Folding landing leg of a small quadcopter; each aircraft has four, so 800,000 are needed a year. Datum: the pivot pin, level, with x outward and y up.

- Pin: 1.7 mm screw, through two lugs with inner faces 5.7 mm apart.
- An O-ring, 3 mm bore and 1.5 mm cord, is to sit between the leg and one lug, squeezed by a fifth, so that the leg stays where it is put.
- The stub's flat underside lies at y 3.3.
- Lowered, the leg must reach y -31.5 and stay down under load without a latch. Take the whole aircraft, 1.8 N, on one leg.
- Folded, it swings inward by 101° and lies under the stub, nowhere below y -14.7, where the aircraft's own soles touch the ground.
- Dry grass and floors.

Weight itself can hold the leg down if the foot stands outboard of the pin. I place its flat sole from x 13 to 18.4. The ground then pushes the leg further open, and a flat heel at y 3.3, from x 9 to 12, bears on the stub's underside. No latch is needed, but the O-ring has to hold more than the leg's own weight. If the aircraft drifts outward as it lands, the ground drags the foot inward on a lever of 31.5 mm, and the weight resists on 18.4 mm at most, so above a friction of 0.58 the ring must help. With the whole aircraft on one leg and a friction of 0.7, its share is 1.8 × (0.7 × 31.5 - 18.4) = 6.6 N mm. A ring of 70 Shore A, squeezed by a fifth, presses with about 13 N at a radius of 2.3 mm, and at a friction of 0.5 holds 15 N mm. With the foot 7 mm further in, a leg that carries the whole aircraft would fold above a friction of about 0.6, as where the foot catches in grass. With the sole's outer end at x 18.4, weight and ring hold up to a friction of (15 / 1.8 + 18.4) / 31.5 = 0.85, and the folded foot comes to about y -13, still off the ground. Whether that is enough where grass catches the foot, drifting landings on it must show.

The eye is bored 1.9 mm for the screw and is 5.4 mm wide, which leaves 0.3 mm in all between the lugs. On one side it is recessed by 0.9 mm round a 3.1 mm spigot. The ring stretches over that, and its cord is squeezed from 1.5 to 1.2 mm.

ABS, moulded and parted down the middle, is stiff enough. Eight pockets on each side leave a 1.1 mm web between ribs like a truss, so the leg keeps its full width against side loads but has thin walls that cool evenly. When it is folded, the heel's rounded corner comes to about y -13 and stays off the ground.

Without draft the outline and the pockets would drag in the mould. Both have 1°, so that the ribs thin away from the middle; that takes less than 0.05 mm off each face, and heel and sole bear along the middle.

CAD program (FreeCAD, mm):

```python
"""Leg. Drawn flat about its pivot, lowered: x outward, y up."""

import FreeCAD as App
import Part
from FreeCAD import Vector
from math import cos, radians, tan

GAP = 0.1
BIG_CLEAR = 1.9
BELLY = 18
LEG_Z = 14.7
LEG_W = 5.4
LEG_WEB = 1.1
LEG_DRAFT = 1  # of outline and pockets, away from the parting line in the middle
LEG_EYE_R = 2.9
LEG_HEEL = BELLY - LEG_Z
LEG = [(0, 2.7), (9, LEG_HEEL), (13.3, LEG_HEEL), (9.4, -2.5), (7.2, -9), (7.8, -14), (18.3, -25), (19.2, -31.5), (12.4, -31.5), (11.6, -26), (1, -16.5), (0.4, -10), (2, -5), (0, -2.5)]
LEG_POCKETS = [[(4.2, 1.8), (10.4, 2), (7.8, -2.2)], [(3.8, -0.6), (7.2, -4), (3.6, -5.6)], [(2, -9), (6.4, -6.2), (6, -11.6)],
               [(1.9, -11), (6.4, -14.2), (2.6, -15.5)], [(3.3, -16.5), (6.9, -15.3), (10, -18.2)], [(4.8, -18.1), (11.5, -19.9), (9.2, -22)],
               [(10, -22.9), (12.3, -20.8), (16.3, -25.1), (12.8, -25.8)], [(13, -27), (17, -26.2), (17.8, -30.2), (13.5, -30.2)]]
LEG_PLAY = 0.15
LEG_RING, SQUEEZE = (3, 1.5), 0.2  # an O-ring (bore, cord), stretched over a spigot of the eye, gives the friction
LEG_RING_Z = LEG_W / 2 + 2 * LEG_PLAY - LEG_RING[1] * (1 - SQUEEZE) / 2  # from the leg's middle, which the ring pushes to the far lug


def slope(angle):
    return tan(radians(angle))


def inset(outline, by, z):
    """The corners, at height z, of a clockwise outline after each of its sides has moved inward by this much."""
    points, moved = [Vector(x, y, z) for x, y in outline], []
    for before, at, after in zip(points[-1:] + points[:-1], points, points[1:] + points[:1]):
        a, b = (at - before).normalize(), (after - at).normalize()
        moved.append(at + (a - b) * (by / a.cross(b).z))
    return moved


def corner_radius(c):
    if -30 < c.y < -6:
        return 8
    if c.y < -31 or (c.x > 13 and c.y > 0):
        return 0.7
    return 0


def rounded(points):
    """A closed wire through these corners, each rounded by its corner_radius."""
    corners = []
    for before, at, after in zip(points[-1:] + points[:-1], points, points[1:] + points[:1]):
        a, b = (at - before).normalize(), (after - at).normalize()
        r, half = corner_radius(at), a.getAngle(b) / 2
        middle = at + (b - a).normalize() * (r / cos(half) - r)
        corners.append((r, at - a * (r * tan(half)), middle, at + b * (r * tan(half))))
    edges = []
    for previous, (r, start, middle, end) in zip(corners[-1:] + corners[:-1], corners):
        edges.append(Part.LineSegment(previous[3], start).toShape())
        if r:
            edges.append(Part.Arc(start, middle, end).toShape())
    return Part.Wire(edges)


leg = Part.makeLoft([rounded(inset(LEG, abs(z) * slope(LEG_DRAFT), z)) for z in (-LEG_W / 2, 0, LEG_W / 2)], True, True)
eye = [Part.makeCone(LEG_EYE_R, LEG_EYE_R - LEG_W / 2 * slope(LEG_DRAFT), LEG_W / 2, Vector(0, 0, 0), Vector(0, 0, end))
       for end in (1, -1)]
leg = leg.multiFuse(eye).removeSplitter()
leg = leg.cut(Part.makeCylinder(BIG_CLEAR / 2, 2 * LEG_W, Vector(0, 0, -LEG_W)))  # the screw's bore stays straight

seat = Vector(0, 0, LEG_RING_Z - LEG_RING[1] * (1 - SQUEEZE) / 2)
room = Part.makeCylinder(LEG_EYE_R + 0.3, LEG_W, seat)  # room for the O-ring
spigot = Part.makeCylinder((LEG_RING[0] + GAP) / 2, LEG_W, seat)
leg = leg.cut(room.cut(spigot))

for side in (1, -1):
    for corners in LEG_POCKETS:  # each widens toward its mouth
        wires = []
        for z in (LEG_WEB / 2, LEG_W):
            points = inset(corners, (LEG_WEB / 2 - z) * slope(LEG_DRAFT), side * z)
            wires.append(Part.makePolygon(points + points[:1]))
        leg = leg.cut(Part.makeLoft(wires, True, True))

result = leg
Part.show(result)
```
